The tray of this laboratory rocker tips about a shaft that runs front to back through a fixed pedestal. I need the shaft, 3,000 a year.

Distances are from the pedestal's middle. Two plastic bushes, bore 8.03 mm, sit in the pedestal from 18 to 23.5 mm on either side. Outside them are the two ears of the tray's steel yoke, each from 23.9 to 26.9 mm. The front ear has an 8.0 mm hole, the rear one 6.1 mm. The shaft goes in after pedestal and yoke.

The tray swings up to 13 degrees each way, 100 times a minute, for days. The ears must not wear.

With a hand on the tray's rim, the drive link pulls down with 370 N, 78 mm behind the middle; hand and ware add 104 N. The rear ear takes 370 x 103.4 / 50.8 + 104 / 2 = 805 N. Cold-room condensation and ethanol reach the shaft.

To keep the ears from wearing, the shaft must turn with the yoke. It is 7.96 mm in diameter up to a shoulder 23.9 mm behind the middle, and carries on as a 6 mm stud threaded M6. A nut clamps the rear ear against the shoulder, and the bushes, with 0.07 mm of play, are the only place left to turn.

The step also suits assembly: the shaft enters from the front, and only the stud passes the rear ear. The stud is 11.1 mm long, enough for the 3 mm ear, a washer and a full nut.

The weakest section is the thread's core at the shoulder, 1.5 mm from the ear's middle. It bends with 805 N x 1.5 mm / 10.7 mm³ = 113 MPa, about half the steel's yield.

At the front a groove for a 6 mm E-clip starts 0.3 mm outside the ear.

A plain round shaft would spin with the nut. With a friction of 0.15, the thread drags it round with 0.62 N mm for each newton of clamping force, and the shoulder holds it with only 0.15 x 3.5 mm = 0.53 N mm. So the front end has a hex socket, 3 mm across flats and 3 mm deep, and a key holds the shaft while the nut is tightened. The socket's hole is drilled 4.5 mm deep, to leave room for the broach's chips. Between the socket's corners and the clip's groove 1.3 mm of steel remains.

I turn it from 303 stainless, which needs no plating.

CAD program (CadQuery, mm):

```python
"""Pivot shaft. A nut clamps the rear ear to its shoulder, so that it turns only in the bushes."""

import cadquery as cq

BUSH_SEAT = 22.5
SHEET = 3
EAR_Y = BUSH_SEAT + 1.4
SHAFT_D = 8
SHAFT_PLAY = 0.04
GROOVE_D = 6
GROOVE_W = 0.75
GROOVE_Y = EAR_Y + SHEET + 0.3
SHAFT_FRONT, SHAFT_REAR = -30, 35
STUD_D = 6
SOCKET, SOCKET_DEPTH = 3, 3  # hex across flats; a key holds the shaft while the nut is tightened
DRILL, DRILL_DEPTH = 3.1, 4.5  # the socket's hole, with room for the broach's chips


def ring(outside, bore, height):
    return cq.Workplane("XY").circle(outside / 2).circle(bore / 2).extrude(height)


shaft = (
    cq.Workplane("XY", origin=(0, 0, SHAFT_FRONT))
    .circle((SHAFT_D - SHAFT_PLAY) / 2)
    .extrude(EAR_Y - SHAFT_FRONT)
    .faces(">Z")
    .workplane()
    .circle(STUD_D / 2)
    .extrude(SHAFT_REAR - EAR_Y)
    .faces("<Z or >Z")
    .edges()
    .chamfer(0.6)
    .cut(ring(SHAFT_D, GROOVE_D, GROOVE_W).translate((0, 0, -GROOVE_Y - GROOVE_W)))
    .faces("<Z")
    .workplane()
    .hole(DRILL, DRILL_DEPTH)
    .faces("<Z")
    .workplane()
    .polygon(6, SOCKET * 2 / 3**0.5)
    .cutBlind(-SOCKET_DEPTH)
)

result = shaft
```
